If a lifting rope goes slack, this part must stop the X-ray stand's carriage by biting the column, a flat S355 steel wall 5 mm thick. Two per stand, 240 a year.

Datum: a 10 mm pivot pin across the carriage, 30 mm in front of the wall, between lugs 22.5 mm apart. Forward and up are positive.

- The rope pulls up 20 mm forward, through an M8 screw that enters from above; the spacer under its hanger stands at height 16. Normal pull is 1.24 kN.
- The carriage roof's underside, at height 24, is the rest stop.
- A 10 mm spring, 58 mm forward, pushes down from the roof; at rest its lower end is at height 3.
- A 12 mm proximity switch looks across, 58 mm forward and 14 below the pin. It must be clear at rest and covered after the bite.

One pawl alone may have to hold 2.5 kN. Dry room.

The rope and the spring act on the same side of the pin, so the rope holds the heel against the roof and the spring takes over when it slackens. The teeth lie on the wall side, below the pin. A falling carriage then rolls them further in.

The first tooth is 32 mm from the pin and meets the wall after 10.6°, about 20° below the pin's level. Holding 2.5 kN there presses it in with 2.5 / tan 20.4° = 6.7 kN. Two more teeth follow on a growing spiral. They are then 0.2 and 1.2 mm from the wall, so they join as it gives.

I cut the profile by laser from 20 mm C45 and ream the pin hole. The teeth are induction-hardened so that the wall yields, not they. An M8 thread 22 deep takes the rope's screw, and a shallow pocket the spring. The tail under it drops about 11 mm, over the switch.

The model, in CadQuery:

```python
"""Catch pawl. The rope holds its heel up against the roof. If the rope slackens, the spring swings its teeth into the column, and the load rolls them in further.

The origin is on the wall's face, 160 below the pin, which lies at (-30, 160). x runs back, so forward is negative; y runs up, and z along the pin."""

import math
import cadquery as cq


def polar(radius, degrees, centre=(0, 0)):
    return centre[0] + radius * math.cos(math.radians(degrees)), centre[1] + radius * math.sin(math.radians(degrees))


COLUMN_FRONT = 340
CARRIAGE_H = 380
WINCH_Y = COLUMN_FRONT + 5
DRUM_PITCH = 110
SHELF_T = 6
SHELF_Z = CARRIAGE_H / 2 - SHELF_T
PAWL_T = 20
CATCH_PIN = 10
CATCH_PIVOT = (-30, 160)
CATCH_SPRING = (-88, 163)
PAWL_BACK = 176
CAM_R, CAM_DROP, CAM_ANGLE, CAM_STEP, CAM_TEETH, CAM_GULLET = 32, 31, 22, 8, 3, 2.5  # the teeth lie on a spiral, so each in its turn props at CAM_ANGLE
ROPE_U = WINCH_Y - DRUM_PITCH / 2 - COLUMN_FRONT
SPRING_D = 10

spiral = [(CAM_R * math.exp(math.radians(k * CAM_STEP / 2) * math.tan(math.radians(CAM_ANGLE))) - CAM_GULLET * (k % 2), -CAM_DROP - k * CAM_STEP / 2) for k in range(2 * CAM_TEETH - 1)]
cam = [polar(radius, angle, CATCH_PIVOT) for radius, angle in spiral[::-1]]
pawl = (
    cq.Workplane("XY", origin=(0, 0, -PAWL_T / 2))
    .polyline([*cam, (-18, 173), (-38, PAWL_BACK), (-67, PAWL_BACK), (-71, SHELF_Z), (-80, SHELF_Z), (-80, CATCH_SPRING[1] + 3),
               (-99, CATCH_SPRING[1] + 3), (-99, 153), (-76, 153), (-60, 143), (-24, 143)])
    .close()
    .extrude(PAWL_T)
)
pawl = (
    pawl.edges("|Z")
    .filter(lambda e: e.Center().x < CATCH_PIVOT[0] / 2 and e.Center().y < SHELF_Z - 1)
    .fillet(1.5)
)
pawl = (
    pawl.edges("|Z")
    .filter(lambda e: any(math.dist(e.Center().toTuple()[:2], gullet) < 0.01 for gullet in cam[1::2]))
    .fillet(0.6)
)
pawl = (
    pawl
    .cut(cq.Workplane("XY", origin=(*CATCH_PIVOT, 0)).circle(CATCH_PIN / 2).extrude(PAWL_T, both=True))
    .cut(cq.Workplane("ZX", origin=(ROPE_U, PAWL_BACK, 0)).circle(4).extrude(-22))
    .cut(cq.Workplane("ZX", origin=(CATCH_SPRING[0], CATCH_SPRING[1] + 3, 0)).circle(SPRING_D / 2 + 0.5).extrude(-3))
)

result = pawl
```
